The cap closes one end of a guide block and turns two rows of 1.6 mm balls from the rail's grooves into return bores, at up to 1 m/s. Coordinates: out from the rail's centreline, up from the bed; depth from the body's end face. All are mirrored.

- Rail: 9 x 6.5 mm; ball line (4.8, 4.2), with a 0.7 mm slot behind it to 3.35 out.
- Body: 20 mm wide, 2 to 10 up; bores (8.2, 4.2); M1.6 holes (5.2, 8.4) for this cap and (7.8, 7.6) for the seal; 1 mm peg holes (9, 6), 1.3 deep.
- Inner turn guide: half cylinder, radius 1.1, height 2.6, centred (6.5, 4.2), pressed in. A groove round it forms the inner half of the turn; crossed grooves in its flat back, 0.4 mm wide, take oil from its ends to both ends of the turn.
- Wire, 0.4 mm: runs 3.65 out, then from depth 0.7 hooks round (6.5, 4.2) at radius 2.85.
- Seal: flat plate outside, oil hole (0, 8.2). The oil must reach both turns.

Screw heads are 2.4 mm. Moulds have no slides. 200,000 yearly.

Acetal slides well against balls and moulds cheaply at 200,000 a year. The mould opens along the rail, so every recess faces the inner or the outer side, and the outline has 0.5 degrees of draft.

The inner face holds the outer half of each turn, a 1.9 mm channel on a 1.7 mm radius. The guide's pocket is 0.04 mm short and 0.02 mm narrow, for grip. A 1.3 mm tongue reaches into each rail groove. Its 0.4 mm keel goes on into the slot, with a tip 0.15 mm thick, level with the balls' innermost points, so that balls pass over it into the turn.

At 3.8 mm thick, the cap covers the wire's hooks, which reach 3.75 mm. Pockets open to the top and outside take the cap screws' heads. Pegs of 1 mm line each turn up with its bore. An oil groove, 0.4 mm wide and 0.5 mm deep, runs from the middle hole to both guides.

CAD program (FreeCAD, mm):

```python
"""End cap. Its inner face lies on x = 0."""

import math
import FreeCAD as App
import Part
from FreeCAD import Vector

RAIL_W = 9
RAIL_H = 6.5
RAIL_EDGE = 0.3
BALL_Z = 4.2
BALL_D = 1.6
BALL_Y = 4.8
TURN_R = 1.7
TURN_D = 1.9
MOUTH_D = 2.1
TURN_Y, RETURN_Y = BALL_Y + TURN_R, BALL_Y + 2 * TURN_R
RAIL_GAP = 0.2
CAP_SCREW_AT, SEAL_SCREW_AT = (5.2, 8.4), (7.8, 7.6)
SEAT_D = 2.6
CLEAR_D, CLOSE_D = 1.8, 1.7  # medium and close clearance holes
CAP_T, CAP_W, CAP_TOP, CAP_UNDER, CAP_CORNER, CAP_SEAT = 3.8, 19.6, 9.7, 2.2, 0.8, 2
DRAFT, TONGUE_GAP, TONGUE_TIP, TONGUE_TAPER = 0.5, 0.15, 0.9, 0.3
PEG_AT = (9, 6)
PEG_D = 1
PEG_L = 1
PEG_LEAD = 0.15
GUIDE_R, GUIDE_H, GUIDE_GRIP = 1.1, 2.6, 0.04  # pressed into its pocket, tightest between its ends
WELL_W, WELL_DEPTH, WELL_H = 1.1, 0.7, 0.15  # room for the guide's gate scar at either end of the pocket
OIL_D = 1.2
OIL_Z = 8.2
FEED_W = 0.4
FEED_DEPTH = 0.5
FEED_KNEE, FEED_DROP = (2.6, OIL_Z), (TURN_Y, 6.15)  # midway between cap screw and rail opening
WIRE_D = 0.4
WIRE_Y = 3.65
HOOK_X = 0.7
HOOK_SLOT_END = 8.6  # its grooves in the cap
HOOK_R = TURN_Y - WIRE_Y
X = Vector(1, 0, 0)


def pair(y, z, x=0):
    return [Vector(x, y, z), Vector(x, -y, z)]


def lead_in(d, at):
    """A 90 degree countersink, along x from its wide end."""
    return Part.makeCone(d / 2, 0, d / 2, at, X)


def slot(start, end, width):
    """A face square to x, with round ends about start and end."""
    along = (end - start).normalize() * (width / 2)
    across = X.cross(along)
    return Part.Face(Part.Wire([
        Part.LineSegment(start + across, end + across).toShape(),
        Part.Arc(end + across, end + along, end - across).toShape(),
        Part.LineSegment(end - across, start - across).toShape(),
        Part.Arc(start - across, start - along, start + across).toShape(),
    ]))


def drafted_block(width, bottom, top, corner, draft):
    """A block as thick as the cap, with chamfered corners, narrowing along x by the draft angle."""
    wires = []
    for x in (0, CAP_T):
        inset = x * math.tan(math.radians(draft))
        y, low, high = width / 2 - inset, bottom + inset, top - inset
        c = corner - (2 - math.sqrt(2)) * inset
        outline = [
            (y - c, low), (y, low + c), (y, high - c), (y - c, high),
            (c - y, high), (-y, high - c), (-y, low + c), (c - y, low),
        ]
        wires.append(Part.makePolygon([Vector(x, *p) for p in outline + outline[:1]]))
    return Part.makeLoft(wires, True, True)


def end_outline():
    """The outside of the cap."""
    return drafted_block(CAP_W, CAP_UNDER, CAP_TOP, CAP_CORNER, DRAFT)


def rail_opening(gap):
    """The room round the rail, widening along x. Its lower end is clear of the cap."""
    return drafted_block(RAIL_W + 2 * gap, 0, RAIL_H + gap, RAIL_EDGE + gap / 2, -DRAFT)


def cap_passages():
    """What is sunk into the cap's inner face: both turns with guide pockets and lead-ins, the oil groove and the cap screws' holes."""
    feed = ((0, OIL_Z), FEED_KNEE, FEED_DROP, (TURN_Y, BALL_Z))
    pocket_r, pocket_z = GUIDE_R - GUIDE_GRIP / 4, (GUIDE_H - GUIDE_GRIP) / 2
    tube_r = TURN_D / 2
    section = [
        (TURN_R, tube_r), (pocket_r, tube_r), (pocket_r, pocket_z), (0, pocket_z),
        (0, -pocket_z), (pocket_r, -pocket_z), (pocket_r, -tube_r), (TURN_R, -tube_r),
    ]
    profile = Part.Wire([
        Part.makePolygon([Vector(0, -r, z) for r, z in section]),
        Part.Arc(
            Vector(0, -TURN_R, -tube_r), Vector(0, -TURN_R - tube_r, 0), Vector(0, -TURN_R, tube_r)
        ).toShape(),
    ])
    turn = Part.Face(profile).revolve(Vector(0, 0, 0), Vector(0, 0, 1), 180)
    well_h = GUIDE_H + 2 * WELL_H
    turn = turn.fuse(Part.makeBox(WELL_DEPTH, WELL_W, well_h, Vector(0, -WELL_W / 2, -well_h / 2)))

    slots = []
    for start, end in zip(feed, feed[1:]):
        slots += [slot(a, b, FEED_W) for a, b in zip(pair(*start), pair(*end))]
    groove = slots[0].multiFuse(slots[1:]).removeSplitter().extrude(X * FEED_DEPTH)

    parts = [turn.translated(p) for p in pair(TURN_Y, BALL_Z)]
    parts += [lead_in(MOUTH_D, p) for p in pair(RETURN_Y, BALL_Z)]
    parts += [Part.makeCylinder(CLOSE_D / 2, CAP_SEAT, p, X) for p in pair(*CAP_SCREW_AT)]
    return groove.multiFuse(parts)


def keels():
    """The middle of each tongue reaches into the rail's slot and lies on the wire."""
    reach = BALL_Y - WIRE_Y
    return [
        Part.makeBox(CAP_T - TONGUE_TIP, 2 * reach, WIRE_D, p - Vector(0, reach, WIRE_D / 2))
        for p in pair(BALL_Y, BALL_Z, TONGUE_TIP)
    ]


passages = cap_passages()

tongue = Part.makeCylinder(BALL_D / 2 - TONGUE_GAP, CAP_T, Vector(0, 0, 0), X)
tongue = tongue.makeChamfer(TONGUE_TAPER, [e for e in tongue.Edges if e.CenterOfMass.x > CAP_T - 0.01])

peg = Part.makeCylinder(PEG_D / 2, PEG_L, Vector(0, 0, 0), -X)
peg = peg.makeChamfer(PEG_LEAD, [e for e in peg.Edges if e.CenterOfMass.x < -PEG_L + 0.01])

cap = end_outline().cut(rail_opening(RAIL_GAP))
# Tongues scoop the balls out of the rail's grooves: a keel's tip lies under the balls, which land on the turn's wall behind it
cap = cap.multiFuse(
    [peg.translated(p) for p in pair(*PEG_AT)]
    + [tongue.translated(p) for p in pair(BALL_Y, BALL_Z)]
    + keels()
).removeSplitter()

# Pockets for the screw heads, open to the top
for p in pair(*CAP_SCREW_AT, x=CAP_SEAT):
    cap = cap.cut(slot(p, p + Vector(0, 0, SEAT_D), SEAT_D).extrude(X * CAP_T))
cap = cap.cut(passages)

# Holes for the seal screws and the oil
for p in pair(*SEAL_SCREW_AT):
    cap = cap.cut(Part.makeCylinder(CLEAR_D / 2, CAP_T, p, X))
cap = cap.cut(Part.makeCylinder(OIL_D / 2, CAP_T, Vector(0, 0, OIL_Z), X))

# Curved grooves hold the hooks of the wires without play
hook_z = BALL_Z - WIRE_D / 2
hooks = Part.makeBox(CAP_T, 2 * HOOK_SLOT_END, WIRE_D, Vector(HOOK_X, -HOOK_SLOT_END, hook_z))
for p in pair(TURN_Y, hook_z, HOOK_X):
    hooks = hooks.cut(Part.makeCylinder(HOOK_R - WIRE_D / 2, WIRE_D, p))
cap = cap.cut(hooks).removeSplitter()

result = cap
Part.show(result)
```
